This is the outer cover of a crawler's right rear beam: it closes the chain case, holds the wheel axle's seal carrier and takes a rope eye with an M6 by 15 mm shank at its tail, pulled rearwards with 1,000 N. From the wheel axle on the case's outer face, forward and up, the case is 42 mm high and runs from −31.5 to 135.9 mm, with an O-ring round its chain room and a small one round each of the screws at 89.5 and 23.5, 4 mm dowels standing 5 mm proud at (80.5, 0) and (−22, −11), and M4 screws at (131.7, ±16.5), (89.5, 0), (23.5, 0) and (−24.75, 0); at 113.5 the hub of a countershaft's sprocket, 17 mm across, stands 4.5 mm out, and its 16 mm washer and screw 8.2 mm. The carrier is 28.03 mm across with a 30.8 by 1.5 mm flange at its inner end and brings 440 N from the bearing, the tyre's wall is 24 mm outside the case, that of an 86 mm middle wheel centred at 158.5 is 21 mm outside it, the water is at 1.5 bar, and the yearly need is 30.

A flat sealing face, a press bore and a rope thread in one piece suit 6061 plate, milled and anodised. I make it 13 mm thick: with 4 mm screw heads it stays 7 mm clear of the tyre, and 4 mm clear of the middle wheel, which turns over its front end.

The carrier is pressed into a 28 mm bore. A 31 by 1.5 mm recess on the inner side takes its flange, so the carrier cannot be pulled out through the cover. The dowel holes, 4.02 mm wide and 5.5 mm deep, are blind and open no way for water. A pocket 19 mm across and 9 mm deep clears the countershaft's end and leaves 4 mm of wall.

The eye's thread enters the tail at mid-thickness, 10 mm above the axle line, clear of the end screw. Two M3 set screws from above lock it. Its drilled hole ends only 0.9 mm from the carrier's bore, so that depth must be held.

The part in OpenSCAD (millimetres):

```openscad
// Right rear plate. x runs outward from the case's inner face, y forward and z up from the crawler's middle axle; the brief's datum is at (18, -158.5, 0).

$fn = 96;
eps = 0.01;

// drilling directions, as rotations of +z
PX = [0, 90, 0];
PY = [-90, 0, 0];
NZ = [180, 0, 0];

M6_PITCH = 1;  // ISO metric coarse
M4_CLEARANCE = 4.5;  // ISO 273 medium
LEAD_IN = 0.5;
EYE_THREAD_L = 16.6;
DOWEL_D = 4;
DOWEL_SLIP = [4.02, 5.5];
REAM_PILOT = [0.2, 0.6];  // a dowel's hole is drilled so much smaller, and deeper
REAR_Y = -158.5;  // wheel axle; short of whole pitches from its driving shaft: a new chain has 1.5 to spare, which its tensioner takes up
COUNTER_Y = -45;  // countershaft
BEAM_H = 42;
CASE_W = 18;
PLATE_T = 13;
BEAM_NOSE = 6;
BEAM_TOP = BEAM_H / 2;
BEAM_JOINT = COUNTER_Y / 2;  // the rear and the front beam meet here
BEAM_TIP = -190;
ISLAND_YS = [-69, -135];  // their screws
DOWELS = [[-78, 0], [REAR_Y - 22, -11]];  // locate each side plate on its case
CORNER_SCREW = [4.3, 16.5];  // from the joint and the axle line
TIP_SCREW = 24.75;  // beyond the wheel axle
END_ROOM = [19, 9];
CARRIER_D = 28;
CARRIER_FLANGE = [31, 1.5];
EYE_X = 24.5;
EYE_Z = 10;
EYE_LOCKS = [8.5, 13.5];  // set screws, from the beam's tip

// (y, z) of the screws that pass through the beam into the gear block or end in the chain case
screws = [
    for (z = [-1, 1]) [BEAM_JOINT - CORNER_SCREW[0], z * CORNER_SCREW[1]],
    for (y = ISLAND_YS) [y, 0],
    [REAR_Y - TIP_SCREW, 0]
];

function across(x, points) = [for (p = points) [x, p[0], p[1]]];

module drill(points, way, d, depth, lead_in = 0) {
    for (p = points)
        translate(p) rotate(way) {
            translate([0, 0, -eps])
                cylinder(d = d, h = depth + eps);
            if (lead_in > 0)
                translate([0, 0, -eps])
                    cylinder(r1 = d / 2 + lead_in + eps, r2 = d / 2 - eps, h = lead_in + 2 * eps);
        }
}

// A blind thread, drilled two pitches deeper.
module tap(points, way, d, pitch, depth) {
    drill(points, way, d, depth);
    drill(points, way, d - pitch, depth + 2 * pitch);
}

// A blind hole for a dowel.
module ream(points, way, d, depth) {
    drill(points, way, d, depth);
    drill(points, way, DOWEL_D - REAM_PILOT[0], depth + REAM_PILOT[1]);
}

module beam_side() {
    joint = BEAM_JOINT - 0.1;
    nose = BEAM_TIP + BEAM_NOSE;
    polygon([
        [joint, -BEAM_TOP],
        [joint, BEAM_TOP],
        [nose, BEAM_TOP],
        [BEAM_TIP, BEAM_TOP - BEAM_NOSE],
        [BEAM_TIP, BEAM_NOSE - BEAM_TOP],
        [nose, -BEAM_TOP]
    ]);
}

difference() {
    translate([CASE_W, 0, 0])
        rotate([90, 0, 90])
            linear_extrude(PLATE_T)
                beam_side();

    // wheel axle's carrier
    drill([[CASE_W, REAR_Y, 0]], PX, CARRIER_FLANGE[0], CARRIER_FLANGE[1], LEAD_IN);
    drill([[CASE_W + CARRIER_FLANGE[1], REAR_Y, 0]], PX, CARRIER_D, PLATE_T, LEAD_IN);

    // countershaft's end
    drill([[CASE_W, COUNTER_Y, 0]], PX, END_ROOM[0], END_ROOM[1]);

    drill(across(CASE_W, screws), PX, M4_CLEARANCE, PLATE_T + eps);
    ream(across(CASE_W, DOWELS), PX, DOWEL_SLIP[0], DOWEL_SLIP[1]);

    // eye and its set screws
    tap([[EYE_X, BEAM_TIP, EYE_Z]], PY, 6, M6_PITCH, EYE_THREAD_L);
    drill([for (y = EYE_LOCKS) [EYE_X, BEAM_TIP + y, BEAM_TOP]], NZ, 3, BEAM_TOP - EYE_Z);
}
```
